- Insulates and seals the test stem where it leaves a transformer bushing's earthed flange. Positions in mm from the port's outer face, outward positive.
- Port: 14 mm bore from −22 to its floor at −30, with a cone opening outward to 18.5 mm at −18. A 13 × 8 mm slot runs on through the floor.
- Earthed tap body, screwed into the port: inner end at −14, mouth at +17, bore 11 mm.
- Brass stem: 4 mm diameter, from −38 to +45, knurled from −31 to −21 and necked to 3 mm from −19 to −17. An 8 mm collar starts at +31. A lead joins its inner end.
- O-ring 10.5 × 2 mm in the port; sealing must not depend on the body's tightness.
- A cap's spring presses the collar inward with 12.5 N and drags it round when the cap turns.
- Oil behind: 2 bar, below 105 °C. Outdoor air in front.
- Withstands 2 kV with the cap off.
- 300 a year.

Oil must not creep along the stem, so epoxy is cast round it under vacuum, without voids. It fills the stem's knurl, which keeps the stem from turning in it, and the neck, which locks it lengthways. The collar and O-ring groove are then turned, which removes the parting line from the sealing area.

The 13.9 mm collar starts at the port's floor and ends at −14.5. The tap body's 11 mm bore cannot let it out, yet 0.5 mm of float remains, so tightening the body does not load the seal. The groove is 10.8 mm in diameter and leaves 1.6 mm for the 2 mm cord, a 20% squeeze.

A 12.6 × 7.6 mm key enters the floor slot. Without it, turning the cap could twist the lead. The key stops at −34 and leaves 4 mm of stem free for that lead.

The 8 mm nose runs out to the stem's collar, 14 mm beyond the earthed mouth. The thinnest epoxy is 1.8 mm, at the key's flat sides: 2 kV / 1.8 mm = 1.1 kV/mm on average.

The model, in FreeCAD:

```python
"""Tap bush."""

import FreeCAD as App
import Part
from FreeCAD import Vector

TAP_HEX_H = 8
TAP_L = 14
NIPPLE_L = 9
PORT_D = 14
PORT_DEPTH = 30
KEY_L, KEY_W, KEY_PLAY = 13, 8, 0.4  # a slot in the port's floor keeps the bush from turning
BUSH_D, BUSH_COLLAR_D, BUSH_FLOAT, BUSH_Z0 = 8, 13.9, 0.5, -34
BUSH_NOSE = 14  # clearance in air from the body's mouth to the stem
BUSH_Z1 = TAP_HEX_H + NIPPLE_L + BUSH_NOSE
BUSH_GROOVE_D = 10.8
BUSH_GROOVE_W = 2.7
BUSH_GROOVE_Z = -27
STEM_D, STEM_Z0 = 4, -38  # takes a 4 mm test socket
STEM_KEY_D = 3
STEM_KEY_Z = -19
STEM_KEY_W = 2


def band(r0, r1, z0, z1):
    """A plain ring or groove."""
    ring = Part.makeCylinder(r1, z1 - z0, Vector(0, 0, z0))
    if r0 > 0:
        ring = ring.cut(Part.makeCylinder(r0, z1 - z0, Vector(0, 0, z0)))
    return ring


def make_tap_stem():
    """The stem as far as its collar, with the knurl drawn plain."""
    stem = band(0, STEM_D / 2, STEM_Z0, BUSH_Z1)
    return stem.cut(band(STEM_KEY_D / 2, STEM_D, STEM_KEY_Z, STEM_KEY_Z + STEM_KEY_W))


def make_key():
    r = (KEY_W - KEY_PLAY) / 2
    x = (KEY_L - KEY_PLAY) / 2 - r
    z = -PORT_DEPTH
    outline = Part.Wire([
        Part.LineSegment(Vector(-x, -r, z), Vector(x, -r, z)).toShape(),
        Part.Arc(Vector(x, -r, z), Vector(x + r, 0, z), Vector(x, r, z)).toShape(),
        Part.LineSegment(Vector(x, r, z), Vector(-x, r, z)).toShape(),
        Part.Arc(Vector(-x, r, z), Vector(-x - r, 0, z), Vector(-x, -r, z)).toShape(),
    ])
    return Part.Face(outline).extrude(Vector(0, 0, BUSH_Z0 + PORT_DEPTH))


bush = band(0, BUSH_D / 2, -PORT_DEPTH, BUSH_Z1)
bush = bush.fuse(band(0, BUSH_COLLAR_D / 2, -PORT_DEPTH, -TAP_L - BUSH_FLOAT)).removeSplitter()
bush = bush.cut(band(BUSH_GROOVE_D / 2, PORT_D / 2, BUSH_GROOVE_Z, BUSH_GROOVE_Z + BUSH_GROOVE_W))
bush = bush.fuse(make_key()).removeSplitter()  # key
bush = bush.cut(make_tap_stem())

result = bush
Part.show(result)
```
